At the tail of a drone's frame two flat plates lie one above the other. This part joins them there, and holds the battery's socket and the latch of its tray.

Datum: midway between the plates, on the centre line, at their rear edge.
- Inner faces of the plates at ±31 mm. M4 screws enter from outside, 20 mm to each side and 11 mm forward.
- The lower plate is 72 mm wide at its rear edge.
- Power socket, fitted from inside: its 32 x 16 mm nose comes out 8 mm below the datum; M3 screws from behind, 21 mm to each side, hold in its tapped flange.
- The tray's M5 thumb screw arrives from behind, 18 mm above the datum. It holds 4.2 kg, so 82 N at twice gravity.
- No loose nuts; there is no room for a spanner.
- Spray and washing. 150 a year.

One folded channel does all three jobs. It is 5052-H32 sheet, 1.5 mm, laser-cut and bent twice; this alloy takes an inside radius of one thickness and is soft enough for clinch nuts.

The back is 62 mm high and 60 mm long, which fits within the lower plate's 72 mm. Flanges of 18 mm lie against both plates, with 5.4 mm holes for M4 clinch nuts, so every screw goes in from outside without a spanner.

A 6.4 mm hole takes the M5 clinch nut for the tray. With 82 N there, 13 mm from one plate and 49 from the other, the sheet bends under 840 N mm. Carried by some 35 mm of its width, less the hole, that is about 80 MPa. Beside the socket's window, where 27 mm of width is left, it is about 52 MPa. The alloy yields at about 190 MPa. The socket's window is 32.6 x 16.6 mm, 0.3 mm clear all round, and leaves 14.5 mm of metal below the latch hole. Two 3.4 mm holes hold the socket.

The model, in FreeCAD:

```python
"""Tail web."""

import FreeCAD as App
import Part
from FreeCAD import Vector

CLEAR = {3: 3.4, 4: 4.5, 5: 5.5, 6: 6.6}  # clearance holes, ISO 273 medium
CLAMP_H = 31
WEB_T = 1.5
WEB_FLANGE = 18
WEB_SCREW = 11
TAIL_L, TAIL_SCREW_Y, INLET_AT, LATCH_AT, LATCH_HOLE = 60, 20, -8, 18, 6.4  # the tail web carries the pack's socket and the tray's nut
QS8 = (32, 16, 28, 2, 14, 5.2)
INLET_SCREW = 21
CLINCH_HOLE = 5.4
UP = Vector(0, 0, 1)


def drilled(point, way, d, depth):
    """A round hole from point along way."""
    return Part.makeCylinder(d / 2, depth, point, way)


TAIL_HOLES = (-TAIL_SCREW_Y, TAIL_SCREW_Y)


def channel(length, nuts, holes):
    """A web between the plates. nuts: along its flanges; holes: (y, z, diameter) in its back."""
    blocks = []
    for inset in (0, WEB_T):
        block = Part.makeBox(WEB_FLANGE - inset, length, 2 * (CLAMP_H - inset), Vector(-WEB_FLANGE, -length / 2, inset - CLAMP_H))
        # the two long edges at the back
        bends = [e for e in block.Edges if abs(e.CenterOfMass.x + inset) < 0.01 and abs(e.CenterOfMass.z) > 1]
        blocks.append(block.makeFillet(2 * WEB_T - inset, bends))
    outer, inner = blocks
    cuts = [drilled(Vector(-WEB_SCREW, y, -CLAMP_H), UP, CLINCH_HOLE, 2 * CLAMP_H) for y in nuts]
    cuts += [drilled(Vector(0, y, z), Vector(-1, 0, 0), d, WEB_T) for y, z, d in holes]
    web = outer.cut(inner)
    for hole in cuts:
        web = web.cut(hole)
    return web


TAIL_CHANNEL = (TAIL_L, TAIL_HOLES, [(0, LATCH_AT, LATCH_HOLE), *((side * INLET_SCREW, INLET_AT, CLEAR[3]) for side in (1, -1))])
INLET_WINDOW = (QS8[0] + 0.6, QS8[1] + 0.6)

web = channel(*TAIL_CHANNEL)
window = Part.makeBox(WEB_T, *INLET_WINDOW, Vector(-WEB_T, -INLET_WINDOW[0] / 2, INLET_AT - INLET_WINDOW[1] / 2))
corners = [e for e in window.Edges if abs(e.CenterOfMass.x + WEB_T / 2) < 0.01]
web = web.cut(window.makeFillet(1, corners))

result = web.removeSplitter()
Part.show(result)
```
